Two battery packs lie side by side on top of a drone's tank, under straps. If a strap slackens, they must not slide forward. Design the stop in front of them.

Datum: the middle of the tank's flat top; y runs to the tail. Together the packs are 182 mm wide. They stand from 6.5 to 71.5 mm above the tank, with their front faces at y -78. They are changed at every landing by sliding them out sideways, so the sides must stay open. The filler cap begins at y -139.

For this stop the tank has one M4 insert on each shoulder, at x ±157.3, y -86, 36.7 mm below the top. The shoulders face outward, 45.5 degrees up, and the inserts' flanges stand 2 mm proud. With the nose 30 degrees down, the 5 kg of packs push with 25 N. Spray reaches everything here. 3,000 a year.

The fixing points are wide apart and low, and the packs need a stop near mid-height, so one bar bent over from shoulder to shoulder is enough. A plate would do the same with more weight.

I bend 12 x 4 mm bar in 5052-H32, which bends well and resists corrosion. The 12 mm side points fore and aft, against the push. Each leg takes 12.5 N at the end of its 74 mm length, which is 10 MPa at the knee. The edges are rounded by 1 mm, as hands and packs pass close by.

The top runs level, 47 mm above the tank. That is just above the packs' middle, so they don't tip over it. It stands 2 mm in front of them. The legs spread to the shoulders, and the feet lie flat on the inserts with one 4.5 mm hole each. One screw a foot is enough for this push but not for a crash, so the straps remain the main hold.

The part in build123d (millimetres):

```python
"""Guard hoop. z is measured from the floor, with the tank's top at 389, and y from the bar's middle, which lies at the brief's y -86."""

from math import atan2, cos, degrees, radians, sin, tan
from build123d import *

CLEAR = {3: 3.4, 4: 4.5, 5: 5.5, 6: 6.6}
NUT_FLANGE = 2
BELT_Z = 328
TANK_TOP = 389
TANK_HALF = 182
TOP_HALF = 120
HOOP_W = 12
HOOP_T = 4
HOOP_TOP = 436
HOOP_HALF = 114
HOOP_KNEE = 143
HOOP_FOOT = 28
HOOP_BEND = 6
HOOP_EDGE = 1
BOTTOM = (Align.CENTER, Align.CENTER, Align.MIN)


def polar(r, angle, across=0):
    a = radians(angle)
    return r * cos(a) - across * sin(a), r * sin(a) + across * cos(a)


def slope(point, bearing, rise):
    """The facet through a point that looks along a bearing, and up by an angle."""
    return Vector(point), Vector(*polar(cos(radians(rise)), bearing), sin(radians(rise)))


SHOULDER_RISE = degrees(atan2(TANK_HALF - TOP_HALF, TANK_TOP - BELT_Z))


def shoulder(side, x, y):
    """The plane of a nut on the tank's shoulder."""
    z = TANK_TOP - (x - TOP_HALF) / tan(radians(SHOULDER_RISE))
    return Plane((side * x, y, z), x_dir=(0, 1, 0), z_dir=slope((0, 0, 0), 90 - 90 * side, SHOULDER_RISE)[1])


HOOP_SCREW_X = HOOP_KNEE + (HOOP_FOOT - 8) * sin(radians(SHOULDER_RISE))


def hoop_path():
    """The middle of the guard hoop's bar, from foot to foot."""
    seat = shoulder(1, HOOP_KNEE, 0)
    knee = seat.origin + seat.z_dir * (NUT_FLANGE + HOOP_T / 2)
    toe = knee + Vector(seat.z_dir.Z, 0, -seat.z_dir.X) * HOOP_FOOT
    side = [(toe.X, toe.Z), (knee.X, knee.Z), (HOOP_HALF, HOOP_TOP)]
    return [(-x, z) for x, z in side] + side[::-1]


with BuildPart() as hoop:
    with BuildLine(Plane.XZ) as path:
        FilletPolyline(*hoop_path(), radius=HOOP_BEND + HOOP_T / 2)
    with BuildSketch(Plane(path.wire() @ 0, x_dir=(0, 1, 0), z_dir=path.wire() % 0)):
        RectangleRounded(HOOP_W, HOOP_T, HOOP_EDGE)
    sweep(path=path.wire())
    with Locations([shoulder(s, HOOP_SCREW_X, 0) for s in (-1, 1)]):
        Cylinder(CLEAR[4] / 2, 2 * HOOP_T, align=BOTTOM, mode=Mode.SUBTRACT)

result = hoop.part
```
